- Job: the belly skin of a small unmanned delta aircraft, carrying air loads of up to 540 Pa to a skeleton inside.
- Datum: y aft from the nose tip, x from the centre line, z up from the floor.
- Outer line on the centre: z 236 at y 70, 188 at y 530, 128 at y 1,090, 171 at y 1,250, 222 at y 1,492. It must be smooth.
- Side edges: x = 12 + y / tan 74.25°. They bond under a flat strip, 10 wide, whose underside is at z 238.95.
- Nose and tail pieces meet it at y 70 and y 1,492.
- Nose wheel doors fill x ±43, y 288 to 547. Each main door runs from x 106 to x 169 at y 868 and x 155 at y 1,114.
- An 80 mm fan inlet ring, axis z 138, stands through the belly from y 836; its pipe follows aft.
- Dry weather, 5 to 30 °C. Two a year, without hard moulds or laminating.

A smooth skin 1.4 m long and curved both ways, needed twice a year, suits ABS sheet formed over a plug. The deepest draw is about 110 mm, and the belly widens toward its edges, so it lifts off the plug. The wall is 0.6 mm; the skeleton supplies the stiffness.

Both side edges end in a flat rim 7 mm wide. It gives the adhesive a plane seat, 0.1 mm under the strip, where a curved edge would touch on a line.

All openings are routed afterwards. The door openings leave 1.2 mm beside the doors and 1.7 mm at their ends, with 2.5 mm corners that a 4 mm cutter can reach. The fan's opening is 84 mm wide, 2 mm clear of the ring on each side, and narrows aft where the pipe leaves the rising belly. Other openings admit hands, screwdrivers, screw bosses and leads. The ends stop 0.1 mm short of nose and tail for glue.

The part in build123d (millimetres):

```python
"""Lower shell."""

import math
from bisect import bisect
from dataclasses import dataclass
from functools import cache
from build123d import *

UPPER, LOWER = 1, -1
SKIN = {UPPER: 0.7, LOWER: 0.6}
PLY = 3
GLUE = 0.1
SEAM = 0.5
CHINE_Z, CHINE_T = 240, 3.5
SWEEP, APEX_HALF = 74.25, 12
NOSE_Y, SPAR_Y, TAIL_Y = 70, 1492, 1560
ROWS = {
    UPPER: [(0, 245, 22, 2, 1), (70, 259, 50, 2, 2), (135, 272, 72, 2, 3), (250, 288, 108, 2, 3), (400, 297, 140, 2.2, 3), (700, 298, 156, 2.8, 3),
            (1050, 299, 152, 3.4, 3), (1200, 292, 136, 3, 3), (1350, 282, 132, 2.8, 3), (1492, 265, 126, 2.5, 3), (1540, 256, 124, 2.5, 3)],
    LOWER: [(0, 238, 30, 2, 0.3), (70, 236, 60, 2, 1), (135, 232, 85, 2, 2), (290, 216, 130, 2, 2), (530, 188, 190, 2, 2), (800, 159, 240, 2.2, 2),
            (1090, 128, 248, 2.8, 2), (1140, 129, 248, 2.8, 3), (1250, 171, 240, 2.8, 5), (1360, 200, 222, 2.8, 7), (1492, 222, 126, 2.5, 7), (1540, 229, 95, 2.4, 7)],
}
CANOPY = [(0, 0), (125, 0), (165, 9), (195, 13), (250, 9), (380, 1.5), (450, 0), (1540, 0)]  # y, height over the ridge
CANOPY_HALF = 30
EDGE_RUN = 14  # over which the wing swells from its sharp edge
LAND, LAND_RUN = 7, 8  # flat rim by which each shell is bonded on the chine strip, and the run of its blend
STATIONS = [50, 52, 56, 62, 70, 84, 102, 125, 145, 168, 192, 220, 247, 290, 345, 400, 455, 505, 557, 610, 665, 722, 785, 845, 905, 980, 1045, 1085, 1120, 1146, 1172, 1200, 1230,
            1265, 1311, 1350, 1385, 1415, 1442, 1467, 1490, 1504, 1512, 1515]
ACROSS = sorted({s * u / 100 for u in (*range(0, 100, 4), 98.5, 100) for s in (1, -1)})  # shares of the half span
TIP_Z = 244
STATIC_AT = (124, 672)
HATCH_R = 6
TRIM_HATCH_YS, TRIM_HATCH_HALF = (138, 188), 19  # in the belly, under the ballast
SERVO_OPENING = [(104, 1332), (174, 1332), (174, 1397), (100, 1450), (73, 1450), (73, 1395)]  # under the tail servos
COVER_SCREWS = [(138, 1326), (180, 1365), (138, 1431), (67, 1405)]
BOSS_D = 5
DRIVER_HOLE = 7  # left open in the belly
FRAME_YS = [191, 246, 556, 720, 843, 1145, 1310, SPAR_Y - PLY]
BLOCK_REACH = 10
FIN_TOP = 371
BOX_HALF = 100
BOX_SCREW_X = 95
GROMMET = (10, 14, 17, 1.5, 5.5)
DUCT_OPENING = [(42, 805), (42, 925), (35, 1205), (14, 1256)]
NOSE_LEG_Y = 296
NOSE_PIVOT_Z = 247
MAIN_Y = 893
MAIN_FOOT_X = 167
MAIN_LEAN = 10
MAIN_LEG, MAIN_TOE = 171, 11  # axle to pivot; the skew swings the wheel inboard
MAIN_TYRE = (85, 26)
FORK_LEG_X = 13
RETRACT_X = 16
RETRACT_YS = (-10, -34)
CRANK = 9
LINK_PLAY = 0.2
DOOR_LINK = 30
DOOR_AXIS = 2.8
DOOR_EAR = (-1, 3)
DOOR_GAP = 1.2
DOOR_END_GAP = 1.7
CONTROLLER = (34, 58, 12), (64, 843)  # under the belly, in the air that passes through the engine box
CONTROLLER_PITCH = 66
CONTROLLER_LEADS_Y = 828


@dataclass(frozen=True)
class Servo:
    """Catalogue sizes. The ears' underside is z = 0, the output's axis z, the long end toward -y."""
    length: float
    width: float
    ears: float
    pitch: tuple
    above: float
    below: float
    axis: float
    collar: tuple
    spline: float
    horn_top: float
    ear_t: float = 2.5

    @property
    def middle(self):
        return self.axis - self.length / 2

    @property
    def holes(self):
        return sorted({(x * self.pitch[0] / 2, self.middle + y * self.pitch[1] / 2) for x in (1, -1) for y in (1, -1)})


MICRO = Servo(22.8, 12.2, 32.3, (0, 27.8), 6.8, 15.9, 6.1, (11.6, 4), 4.8, 15)


def faired(rows, y):
    """The row at y, on cubics that pass through the given rows without overshoot."""
    k = min(max(bisect([r[0] for r in rows], y) - 1, 0), len(rows) - 2)
    step = rows[k + 1][0] - rows[k][0]
    t, values = (y - rows[k][0]) / step, []
    for c in range(1, len(rows[0])):
        rates = [(b[c] - a[c]) / (b[0] - a[0]) for a, b in zip(rows, rows[1:])]
        slopes = [rates[0], *(2 * p * q / (p + q) if p * q > 0 else 0 for p, q in zip(rates, rates[1:])), rates[-1]]
        start = (1 + 2 * t) * rows[k][c] + t * step * slopes[k]
        end = (3 - 2 * t) * rows[k + 1][c] + (t - 1) * step * slopes[k + 1]
        values.append((1 - t) ** 2 * start + t * t * end)
    return values


def half_span(y):
    return APEX_HALF + y / math.tan(math.radians(SWEEP))


def swell(x, half, fullness):
    return (1 - min(abs(x) / half, 1) ** fullness) ** 2


def rise(x, edge, run):
    """From 0 at the edge to 1, over about this run."""
    return math.expm1((x * x - edge * edge) / (2 * edge * run)) / math.expm1(-edge / (2 * run))


def contour(side, x, y):
    """Height of the outer surface: the flat rim, the thin wing, the swell of ridge or belly on it, and the canopy."""
    centre, half, fullness, wing = faired(ROWS[side], y)
    base, edge = CHINE_Z + side * CHINE_T / 2, half_span(y) - LAND
    x, rim = min(abs(x), edge), swell(edge, half, fullness)
    high = wing * rise(x, edge, EDGE_RUN) + (abs(centre - base) - wing) * (swell(x, half, fullness) - rim) / (1 - rim)
    if side == UPPER:
        high += faired(CANOPY, y)[0] * swell(x, CANOPY_HALF, 3)
    return base + side * high * rise(x, edge, LAND_RUN)


def skin_slope(side, x, y):
    return contour(side, x + 0.5, y) - contour(side, x - 0.5, y)


def skin_z(side, x, y, depth=0):
    return contour(side, x, y) - side * depth * math.hypot(1, skin_slope(side, x, y))


def skin_line(side, y, depth=0, shares=(1, 1), land=LAND):
    """The whole section at y, with its flat rims. Toward the nose tip it is drawn in to these shares."""
    edge, rim_z = half_span(y) - LAND, CHINE_Z + side * (CHINE_T / 2 - depth)
    heights = [rim_z, *(skin_z(side, u * edge, y, depth) for u in ACROSS[1:-1]), rim_z]
    points = [Vector(u * edge * shares[0], y, TIP_Z + (z - TIP_Z) * shares[1]) for u, z in zip(ACROSS, heights)]
    crown = Edge.make_spline(points, tangents=[Vector(edge * shares[0], 0, 0)] * 2, parameters=ACROSS, scale=False)
    rim = Vector(land * shares[0], 0, 0)
    return Wire([Edge.make_line(points[0] - rim, points[0]), crown, Edge.make_line(points[-1], points[-1] + rim)])


def closed(a, b):
    return Wire([*a.edges(), Edge.make_line(a @ 1, b @ 1), *b.edges()[::-1], Edge.make_line(b @ 0, a @ 0)])


@cache
def layer(side, outer, inner):
    return Solid.make_loft([closed(skin_line(side, y, outer), skin_line(side, y, inner)) for y in STATIONS])


def block(xs, ys, zs):
    return Solid.make_box(xs[1] - xs[0], ys[1] - ys[0], zs[1] - zs[0], Plane((xs[0], ys[0], zs[0])))


def about(middle, width):
    return middle - width / 2, middle + width / 2


def outline(corners, radius=0):
    area = sum(a[0] * b[1] - b[0] * a[1] for a, b in zip(corners, [*corners[1:], corners[0]]))
    with BuildSketch() as sketch:
        Polygon(*(corners if area > 0 else corners[::-1]), align=None)
        if radius:
            fillet(sketch.vertices(), radius)
    return sketch.sketch


def field(us, vs, radius=0):
    return outline([(us[0], vs[0]), (us[1], vs[0]), (us[1], vs[1]), (us[0], vs[1])], radius)


def symmetric(corners):
    return [*corners, *((-u, v) for u, v in corners[::-1])]


def placed(origin, y, z):
    """The place whose y and z axes point these ways."""
    return Plane(origin, x_dir=Vector(y).cross(Vector(z)), z_dir=z).location


def point(place, x=0, y=0, z=0):
    return (place * Pos(x, y, z)).position


def way(place, x=0, y=0, z=0):
    return point(place, x, y, z) - place.position


@dataclass(frozen=True)
class Well:
    """The left door of a wheel well. Its servo stands at the first end."""
    inner: float
    ends: tuple  # x and y of the outer corners
    inset: float  # of the hinge from the outer edge
    swing: float
    lean: float  # of the link, outboard from square to the skin

    @property
    def hand(self):
        return 1 if self.ends[1][1] > self.ends[0][1] else -1

    def corners(self, side=0, first=0, second=0):
        (x0, y0), (x1, y1) = self.ends
        return [(x0 + side, y0 - self.hand * first), (x1 + side, y1 + self.hand * second)]

    def plan(self, side=0, first=0, second=0, radius=0):
        """The outline round the door, or round both doors where they meet on the centre line."""
        a, b = self.corners(side, first, second)
        return outline(symmetric([a, b]) if side > self.inner else [a, b, (self.inner - side, b[1]), (self.inner - side, a[1])], radius)

    @property
    def opening(self):
        return self.plan(DOOR_GAP, DOOR_END_GAP, DOOR_END_GAP, 2.5)

    def normal(self, end):
        x, y = self.ends[end]
        return Vector(-skin_slope(LOWER, x - self.inset, y), 0, 1).normalized()

    def pivot(self, end):
        x, y = self.ends[end]
        return Vector(x - self.inset, y, skin_z(LOWER, x - self.inset, y)) + self.normal(end) * DOOR_AXIS

    def hinge(self, end=0):
        """z runs along the hinge into the well, y into the body."""
        return placed(self.pivot(end), self.normal(end), self.pivot(1 - end) - self.pivot(end))

    @property
    def opened(self):
        return self.hinge() * Rot(0, 0, -self.hand * self.swing) * self.hinge().inverse()

    @property
    def crank(self):
        """From the hinge to the link's screw, with the door shut."""
        return Vector(self.hand * CRANK, 0).rotate(Axis.Z, self.hand * (self.lean + self.swing / 2))

    @property
    def eye(self):
        return self.hinge() * Pos(self.crank.X, self.crank.Y, DOOR_EAR[1])

    @property
    def drive(self):
        return self.hinge() * Rot(0, 0, self.hand * self.lean)

    @property
    def servo(self):
        return self.drive * Pos(0, DOOR_LINK, DOOR_EAR[1] - MICRO.horn_top)

    @property
    def horn(self):
        return self.servo * Rot(0, 0, -self.hand * (90 + self.swing / 2))

    @property
    def link(self):
        return placed(point(self.horn, 0, CRANK, MICRO.horn_top + LINK_PLAY), way(self.drive, y=-1), way(self.drive, z=1))


NOSE_WELL = Well(0.4, ((43, 288), (43, 547)), 3.3, 88, 10)
MAIN_WELL = Well(106, ((155, 1114), (169, 868)), 5.5, 76, 0)
NOSE_UNIT = Pos(0, NOSE_LEG_Y, NOSE_PIVOT_Z)
MAIN_FOOT = Pos(MAIN_FOOT_X, MAIN_Y, MAIN_TYRE[0] / 2) * Rot(0, -MAIN_LEAN, 0)
MAIN_UNIT = MAIN_FOOT * Pos(0, 0, MAIN_LEG) * Rot(0, 0, MAIN_TOE) * Pos(-FORK_LEG_X, 0, 0)
BOX_SCREWS = [(BOX_SCREW_X, y, round(skin_z(LOWER, BOX_HALF, y)) + 4) for y in (FRAME_YS[4] + PLY + BLOCK_REACH, FRAME_YS[5] - BLOCK_REACH)]
PILLAR_D = 9.2
CONTROLLER_SCREWS = [(CONTROLLER[1][0], y) for y in about(CONTROLLER[1][1], CONTROLLER_PITCH)]


def driver_holes(d):
    """Where a driver passes the belly on its way to the retracts' screws, on the left side."""
    with BuildSketch() as plan:
        rear, front = RETRACT_YS
        for unit, x, y, notch in [(NOSE_UNIT, RETRACT_X, rear, True), (NOSE_UNIT, RETRACT_X, front, False), (MAIN_UNIT, RETRACT_X, front, True), (MAIN_UNIT, -RETRACT_X, front, False)]:
            at = point(unit, x, y)
            for _ in range(4):
                at += way(unit, z=skin_z(LOWER, at.X, at.Y) - at.Z)
            with Locations((round(at.X * 2) / 2, round(at.Y))):
                Circle(d / 2)
                if notch:  # it runs out into the well
                    Rectangle(d, 2 * d, align=(Align.CENTER, Align.MIN))
    return plan.sketch


def lower_openings():
    with BuildSketch() as plan:
        add(MAIN_WELL.opening)
        add(driver_holes(DRIVER_HOLE))
        add(outline(SERVO_OPENING, HATCH_R))
        with Locations(*[(x, y) for x, y, _ in BOX_SCREWS]):
            Circle(PILLAR_D / 2 + SEAM)
        with Locations(STATIC_AT, *COVER_SCREWS):
            Circle((BOSS_D + SEAM) / 2)
        mirror(about=Plane.YZ)
        with Locations(*CONTROLLER_SCREWS):
            Circle((BOSS_D + SEAM) / 2)
        with Locations((CONTROLLER[1][0], CONTROLLER_LEADS_Y)):
            Circle(GROMMET[1] / 2)
        add(field(about(0, 2 * TRIM_HATCH_HALF), TRIM_HATCH_YS, HATCH_R))
        add(NOSE_WELL.opening)
        add(outline(symmetric(DUCT_OPENING), 8))
    return plan.sketch


side = LOWER
openings = lower_openings()

with BuildPart() as part:
    add(layer(side, 0, SKIN[side]))
    add(block(about(0, TAIL_Y), (NOSE_Y + GLUE, SPAR_Y - GLUE), (0, FIN_TOP)), mode=Mode.INTERSECT)
    extrude(openings, amount=FIN_TOP, dir=(0, 0, 1), mode=Mode.SUBTRACT)

result = part.part
```
